Two places on a toy robot need a short bar across a pair of lugs. At the front it is a rail on which other building pieces clip; at the tail it is the axle of a small roller.

- Lugs: inner faces 3.7 mm and outer faces 6.7 mm to each side of the middle, with 4.4 mm round holes.
- Roller: 6.8 mm wide, bore 4.6 mm, must turn freely.
- Load: up to 32 N on the roller, when a hand leans on the robot.
- It goes in from one side by hand and must not work its way out.
- The same piece serves both places, so 400,000 a year.

With 32 N spread over the roller, and the lugs' middles 10.4 mm apart, the bar sees 16 × (5.2 − 1.7) = 56 N mm. At 4.3 mm diameter that is about 7 MPa, so ABS is ample and no steel is needed.

The pin is moulded lying in the parting and fed at one end. It is 14 mm long, which leaves 0.3 mm beyond each lug for the lead-in. Between the lugs it is a plain 4.3 mm, so the roller has 0.3 mm of play.

Only one end grips. Three small ribs there measure 4.48 mm over their crests, 0.08 mm more than the hole. Their ramps face the middle, so the plain end passes through the first lug freely and the ribs bite only in the last few millimetres. Both ends taper slightly within the lugs.

CAD program (CadQuery, mm):

```python
"""Cross pin, lying along x with its middle at the origin. Its tapered ends lie in the lugs, and ribs grip in the one at +x."""

import math
import cadquery as cq

CORE_DRAFT = 0.6  # posts, ribs and bores
LEAD_IN = 0.3
CRUSH = 0.08  # a peg's three ribs, or its split legs, are this much larger than its socket: they take 20 to 35 N by hand, and give way to the mouldings' scatter
CRUSH_RIB = (0.2, 1.8, 0.8)  # crest wide and long, and the ramp before it
SOCKET = 4.4  # round, or across the flats of a hexagon
SLIP = 0.1  # play of a pin that only locates, and of a peg between its ribs
PEG = SOCKET - SLIP
LUG_IN = 3.7
LUG_OUT = 6.7


def tan(degrees):
    return math.tan(math.radians(degrees))


def crush_rib(x, d):
    """A rib that rises from x towards the middle, along a peg for a socket of size d."""
    (crest, long, ramp), top = CRUSH_RIB, (d + CRUSH) / 2

    def section(x, r):
        corners = [(r, -crest / 2), (r, crest / 2), (r - 0.4, crest / 2 + 0.4), (r - 0.4, -crest / 2 - 0.4)]
        return cq.Wire.makePolygon([cq.Vector(x, y, z) for y, z in corners], close=True)

    sections = [section(x, top), section(x - long, top), section(x - long - ramp, top - 0.2)]
    return cq.Workplane(obj=cq.Solid.makeLoft(sections, True))


r, end = PEG / 2, LUG_OUT + LEAD_IN
tip = r - (LUG_OUT - LUG_IN) * tan(CORE_DRAFT)
half = [(LUG_IN, r), (LUG_OUT, tip), (end, tip - LEAD_IN), (end, 0)]
pin = (
    cq.Workplane("XY")
    .polyline(half + [(-x, v) for x, v in reversed(half)])
    .close()
    .revolve(360, (0, 0, 0), (1, 0, 0))
)
rib = crush_rib(LUG_OUT, SOCKET)
for k in range(3):
    pin = pin.union(rib.rotate((0, 0, 0), (1, 0, 0), 120 * k))

result = pin
```
